This is the upper half of an exoskeleton's shank, from the knee hub to an adjustable lower bar. Origin: knee axis, y up, z = 0 on the hub's end face, outward positive.

- Hub: 50 mm, six M6 × 20 screws on a 36 mm circle from the wearer's side, two 5 mm dowels between; the screws must enter 11 mm or more.
- Thigh cover: underside at z = 3.7, out to 120 mm from the knee in every position.
- Stops meet the flanks at x = ±23, y = −38.
- Lower bar: lies against z = 8 from the inside, from y = −172 down at its shortest setting. M6 at x = ±15, y = −240 and −285; 8 mm dowels at x = 0, y = −262 and −285.
- Calf cuff: M5 at ±15, −82, inner side. Shank cover: M4 at x = 0, y = −160 and −247, on the outside.
- A 2.5 mm sensor lead runs down the inner side.

The foot carries 1,226 N, centred at z = −75.5. Knee torque peaks at 123 N m. Two a year.

The hub end must pass under the thigh cover, but the lower bar lies farther out, so the head is cranked. It is milled from one block of 7075-T6; a bolted step would add a joint where the bending is high.

It is 14 mm thick and 46 wide, the width the stops ask for. At the knee its outer face is at z = 0, 3.7 mm clear of the cover. A 57 mm boss, 2 mm high, forms the recess that centres the hub. Below y = −153 the section steps 22 mm outward, so that its inner face meets the bar at z = 8. A ball mill leaves 4 mm radii in the crank's hollow corners.

Below the crank, the foot's load acts 90 mm inboard of the section. Beside the upper two M6 threads 34 mm of width remains: 111,000 / (34 × 14² / 6) = 100 MPa. The knee torque adds less than 40.

The hub's screw heads are sunk 6.5 mm, out of the calf's way. A groove 4 wide and 3 deep hides the sensor lead.

CAD program (CadQuery, mm):

```python
"""Shank head."""

import math
import cadquery as cq

CLEAR = {3: 3.4, 4: 4.5, 5: 5.5, 6: 6.6, 8: 9}
LEAD_IN = 0.5
TIGHT, EASY = 0.02, 0.02  # interference of a pressed dowel; play of a sliding dowel
COVER_SCREWS = [(0, -160), (0, -247)]
HUB_L = 24
HUB_D = 50
HUB_PCD = 36
HUB_SPIGOT = 2
KNEE_Z = 18
GUIDE_PIN = 8  # dowels that run in the lower bar's slot
SHANK_T, SHANK_HALF, SHANK_END, SHANK_EYE, SHANK_BOSS = 14, 23, -297, 62, (57, 2)  # the boss keeps the head off the thigh cover
SHANK_Z = KNEE_Z - HUB_L + HUB_SPIGOT - SHANK_BOSS[1] - SHANK_T  # inner face of the shank head
CRANK_Y, CRANK_R, CRANK_Z = -153, 4, 2  # below the thigh cover the head steps outward, and its inner face comes to this z
SHANK_TOP = CRANK_Z + SHANK_T
HUB_SINK, HUB_SINK_D = 6.5, 11  # of the screw heads at the knee
LEAD_GROOVE = (4, 3)  # width and depth of the sensor lead's way
BAR_X, BAR_Y, BAR_PINS = 15, (-240, -285), [(0, -262), (0, -285)]
SHANK_CUFF = (-125, 57, 70, 0)
ARM_REACH = 43
ARM_X = 15


def polar(r, angle):
    return r * math.cos(math.radians(angle)), r * math.sin(math.radians(angle))


def ring(diameter, count, start=0):
    return [polar(diameter / 2, start + 360 * k / count) for k in range(count)]


HUB_SCREWS = ring(HUB_PCD, 6)
HUB_PINS = ring(HUB_PCD, 2, 90)
BAR_SCREWS = [(k * BAR_X, y) for k in (1, -1) for y in BAR_Y]


def holes(d, z0, z1, spots=((0, 0),), mouth=None):
    """Holes from the face at z0 to z1; mouth is the diameter of a 90 degree lead-in or countersink at z0."""
    profile = [(0, z1), (0, z0)]
    if mouth:
        deep = (mouth - d) / 2
        profile += [(mouth / 2, z0), (d / 2, z0 + math.copysign(deep, z1 - z0))]
    else:
        profile += [(d / 2, z0)]
    profile += [(d / 2, z1)]
    tool = cq.Workplane("XZ").polyline(profile).close().revolve(360, (0, 0), (0, 1)).val()
    return cq.Workplane("XY").pushPoints(spots).eachpoint(lambda loc: tool.moved(loc))


def seat(d, z0, z1, spots=((0, 0),)):
    """A fitting bore with its lead-in."""
    return holes(d, z0, z1, spots, d + 2 * LEAD_IN)


def cuff_arm_screws(cuff):
    y = cuff[0] + ARM_REACH
    return [(ARM_X, y), (-ARM_X, y)]


def hub_seat(body, back, face):
    """The end of a link that goes on an output hub."""
    return (
        body.cut(seat(HUB_D + 0.05, face, face - HUB_SPIGOT))
        .cut(holes(CLEAR[6], back, face, HUB_SCREWS))
        .cut(seat(5 + EASY, face - HUB_SPIGOT, back, HUB_PINS))
    )


CRANK_CORNERS = [(CRANK_Y, SHANK_Z + SHANK_T), (CRANK_Y - SHANK_T, CRANK_Z)]  # y and z of the two hollow corners


def make_shank_head():
    """y = 0 is the knee. The hub's end face, z = 0 in the brief, is at z = -6 here, so the brief's z is 6 more.

    The head passes under the thigh cover, then steps outward, so that the ankle joint clears the wearer's ankle."""
    face, step = SHANK_Z + SHANK_T, CRANK_Y - SHANK_T
    outline = (
        cq.Workplane("XY", origin=(0, 0, SHANK_Z))
        .circle(SHANK_EYE / 2)
        .extrude(SHANK_TOP - SHANK_Z)
        .moveTo(0, SHANK_END / 2)
        .rect(2 * SHANK_HALF, -SHANK_END)
        .extrude(SHANK_TOP - SHANK_Z)
        .edges("|Z")
        .filter(lambda e: e.Center().y < -1)
        .fillet(10)
    )
    side = (
        cq.Workplane("YZ")
        .polyline([(SHANK_EYE, SHANK_Z), (SHANK_EYE, face), (CRANK_Y, face), (CRANK_Y, SHANK_TOP), (SHANK_END, SHANK_TOP), (SHANK_END, CRANK_Z),
                   (step, CRANK_Z), (step, SHANK_Z)])
        .close()
        .extrude(SHANK_EYE, both=True)
    )
    for y, z in CRANK_CORNERS:
        side = side.edges("|X").edges(cq.selectors.NearestToPointSelector((0, y, z))).fillet(CRANK_R)
    head = outline.intersect(side)
    head = head.union(cq.Workplane("XY", origin=(0, 0, face)).circle(SHANK_BOSS[0] / 2).extrude(SHANK_BOSS[1]))
    head = hub_seat(head, SHANK_Z, face + SHANK_BOSS[1])
    head = head.cut(holes(HUB_SINK_D, SHANK_Z, SHANK_Z + HUB_SINK, HUB_SCREWS))

    groove_start, groove_end = -SHANK_EYE / 2, step - 1
    groove = (
        cq.Workplane("XY", origin=(0, (groove_start + groove_end) / 2, SHANK_Z))
        .slot2D(groove_start - groove_end + LEAD_GROOVE[0], LEAD_GROOVE[0], 90)
        .extrude(LEAD_GROOVE[1])
    )
    return (
        head.cut(groove)
        .cut(holes(6, CRANK_Z, SHANK_TOP, BAR_SCREWS))
        .cut(seat(GUIDE_PIN - TIGHT, CRANK_Z, SHANK_TOP, BAR_PINS))
        .cut(holes(5, SHANK_Z, face, cuff_arm_screws(SHANK_CUFF)))
        .cut(holes(4, SHANK_TOP, SHANK_TOP - 11, COVER_SCREWS))
    )


result = make_shank_head()
```
